The rear axle of a robot car rocks about a lengthwise steel shaft. This piece joins the shaft to the axle's plate.

Datum: the shaft's axis, and the front pair of holes in the plate.

- Shaft: 8 mm, hardened and ground, running right through. It must neither turn nor slide in the piece.
- Plate: its top lies 12.5 mm below the shaft. It has 4.5 mm holes 8 mm to each side, at 0 and 32 mm along the shaft.
- Room: from 8.5 mm before the datum to 40 mm behind it, and 14 mm to each side, where the motors end. Above, the spine that joins the shaft's two bearings runs 29 mm over the axis; it is put in after the shaft.
- Load: 150 N vertically, and 10 N m about the vertical when the wheels pull against each other.
- The shaft is put in after the piece is on its plate.
- 200 a year, dry indoor use.

The twist of 10 N m decides the shape: one long bore, not two short lugs that would have to be lined up. Over 44 mm the twist presses the shaft with at most 6 x 10,000 / 44² = 31 N/mm, or about 4 MPa on its 8 mm width. That is little for 6061.

Square bar of 25.4 mm fits between the motors and needs only sawing to length. The bore is reamed right through in one set-up, so the shaft lies straight.

Four M4 threads enter the foot. At 8 mm from the middle they leave about 2.5 mm of metal both to the bore and to the outside. Two more M4 threads come down from the top into the bore, above the two rows of foot screws. Their set screws lock the shaft once it has been pushed in, and a driver reaches them from above before the bearings' spine covers them.

The part in build123d (millimetres):

```python
"""Rocker block. The origin is on the shaft's axis at the block's front end, 6 mm before the front pair of holes; x runs across, y up and z to the rear."""

from collections import namedtuple
from math import radians, tan
from build123d import *

def grid(xs, ys):
    return [(x, y) for x in xs for y in ys]


def both(value):
    return (-value, value)


PITCH = {2.5: 0.45, 3: 0.5, 4: 0.7, 5: 0.8, 6: 1, 8: 1.25}
CLEAR = {2.5: 2.9, 3: 3.4, 4: 4.5, 5: 5.5, 6: 6.6}
SUNK = {3: 6.8, 4: 9}  # seats of ISO 10642 heads
LEAD_IN = 0.3
LOWER_TOP = 28.5
SHAFT_D = 8
PIVOT_Z, BLOCK_BAR, BLOCK_SCREW_Y = 41, 25.4, 8
ROCKER_BLOCK_X = (114, 158)
ROCKER_SCREWS_X = (120, 152)
ROCKER_BLOCK_SCREWS = grid(ROCKER_SCREWS_X, both(BLOCK_SCREW_Y))
ON = (Align.CENTER, Align.CENTER, Align.MIN)
UNDER = (Align.CENTER, Align.CENTER, Align.MAX)
CUT = Mode.SUBTRACT
DOWN = (0, 0, -1)
Bore = namedtuple("Bore", "kind d at along depth blind", defaults=[False])


def through(kind, d, points, t, along=DOWN):
    return [Bore(kind, d, (x, y, t if along == DOWN else 0), along, t) for x, y in points]


def bore(holes):
    for h in holes:
        with Locations(Plane(h.at, z_dir=-Vector(h.along))):
            d = CLEAR[h.d] if h.kind == "sink" else h.d
            Cylinder(d / 2, h.depth, align=UNDER, mode=CUT)
            if h.kind == "seat":
                with Locations((0, 0, -h.depth)):
                    Cone(0, d / 2, d / 2 / tan(radians(59)), align=UNDER, mode=CUT)
            elif h.blind:
                Cylinder((d - PITCH[d]) / 2, h.depth + 2 * PITCH[d], align=UNDER, mode=CUT)
            if h.kind in ("sink", "ream"):
                mouth = SUNK[h.d] if h.kind == "sink" else d + 2 * LEAD_IN
                Cone(d / 2, mouth / 2, (mouth - d) / 2, align=UNDER, mode=CUT)


def block(xs, ys, zs, mode=Mode.ADD):
    with Locations((sum(xs) / 2, sum(ys) / 2, min(zs))):
        Box(abs(xs[1] - xs[0]), abs(ys[1] - ys[0]), abs(zs[1] - zs[0]), align=ON, mode=mode)


BLOCK_FOOT = LOWER_TOP - PIVOT_Z


def block_feet(places):
    return [Bore("tap", 4, (y, BLOCK_FOOT, z), (0, 1, 0), 9.5, True) for y, z in places]


ROCKER_BLOCK_LENGTH = ROCKER_BLOCK_X[1] - ROCKER_BLOCK_X[0]
ROCKER_BLOCK_TOP = BLOCK_FOOT + BLOCK_BAR
ROCKER_BLOCK_BORES = (through("ream", SHAFT_D, [(0, 0)], ROCKER_BLOCK_LENGTH) + block_feet([(y, x - ROCKER_BLOCK_X[0]) for x, y in ROCKER_BLOCK_SCREWS])
                      + [Bore("tap", 4, (0, ROCKER_BLOCK_TOP, x - ROCKER_BLOCK_X[0]), (0, -1, 0), ROCKER_BLOCK_TOP) for x in ROCKER_SCREWS_X])

with BuildPart() as p:
    block(both(BLOCK_BAR / 2), (BLOCK_FOOT, ROCKER_BLOCK_TOP), (0, ROCKER_BLOCK_LENGTH))
    bore(ROCKER_BLOCK_BORES)

result = p.part
```
